1,200 A passes from a breaker's arm to the cell through clusters of spring-loaded copper fingers. A cross pin holds each row of eight fingers to the arm while the breaker is racked in and out. Twelve rows in a breaker, 600 breakers a year: 7,200 pins.

On the pin, measured from its middle:

- eight fingers, 4 mm thick at 7.5 mm pitch, with Ø6.6 holes; they must tilt freely to follow the cell's contact
- two retainers, 2.5 mm thick, at ±22.5 mm, with Ø6.2 holes; they pass the force to the arm
- two end plates with Ø6 holes, their outer faces 64 mm apart, which the pin must keep from coming off

The finger springs do not load the pin. Racking does: each finger presses with 48 N and drags with about 0.3 of that. It must come out again for service. Indoor air, warm from the current.

Eight fingers drag on the pin with 8 × 48 × 0.3 = 115 N, and the retainers hold it 45 mm apart. Taken as one load in the middle, that bends it with 115 × 45 / 4 = 1.3 N m, or 63 MPa at Ø5.94. So the holes set the diameter, not the strength.

At Ø5.94 it slides through the end plates' Ø6 holes and leaves the fingers 0.66 mm in which to tilt.

It is turned from stainless 303 and ground centreless. Stainless needs no plating, which the fingers would rub off and which would alter the fit.

The pin is 70.4 mm long and has a Ø5 groove near each end for an E-clip. The grooves start 32.2 mm from the middle, so the end plates keep 0.2 mm of play a side. With clips instead of a head, it can be drawn from either side. Chamfers of 0.4 mm help it find the holes.

The model, in build123d:

```python
"""Finger pin."""

import math
from functools import cache
from build123d import *

RUN = 0.06  # comes off a shaft that runs in a reamed hole
END_PLAY = 0.2
CAGE_X = 29.5
CAGE_T = 2.5


def outline(corners):
    """A face through corners (u, v) or (u, v, radius)."""
    edges, ends = [], []
    for before, here, after in zip([corners[-1], *corners], corners, [*corners[1:], corners[0]]):
        p = Vector(*here[:2])
        if len(here) < 3:
            ends.append((p, p))
            continue
        a, b = (Vector(*before[:2]) - p).normalized(), (Vector(*after[:2]) - p).normalized()
        half = math.acos(a.dot(b)) / 2
        ends.append((p + a * (here[2] / math.tan(half)), p + b * (here[2] / math.tan(half))))
        edges.append(Edge.make_three_point_arc(ends[-1][0], p + (a + b).normalized() * (here[2] / math.sin(half) - here[2]), ends[-1][1]))
    edges += [Edge.make_line(a[1], b[0]) for a, b in zip(ends, [*ends[1:], ends[0]]) if (a[1] - b[0]).length > 1e-6]
    face = Face(Wire(edges))
    return face if face.normal_at().Z > 0 else -face


def turned(corners, mode=Mode.ADD):
    """Revolves corners (r, z) or (r, z, radius) about z."""
    revolve(Plane.XZ * outline(corners), Axis.Z, mode=mode)


E_CLIP = {4: (3.2, 7, 0.6), 6: (5, 11, 0.7), 8: (6, 12, 0.7), 12: (9, 18.5, 1.1), 16: (12, 23, 1.3)}  # DIN 6799 by shaft: groove, outside, thickness


@cache
def clipped_pin(d, half, run=RUN):
    """A pin with an E-clip groove just outside half, to each side of z = 0."""
    groove, _, t = E_CLIP[d]
    r, a = (d - run) / 2, half + END_PLAY
    end = [(r, a), (groove / 2, a), (groove / 2, a + t + 0.05), (r, a + t + 0.05), (r, a + 2.6), (r - 0.4, a + 3), (0, a + 3)]
    with BuildPart() as pin:
        turned([(u, -v) for u, v in end[::-1]] + end)
    return pin.part


result = clipped_pin(6, CAGE_X + CAGE_T)
```
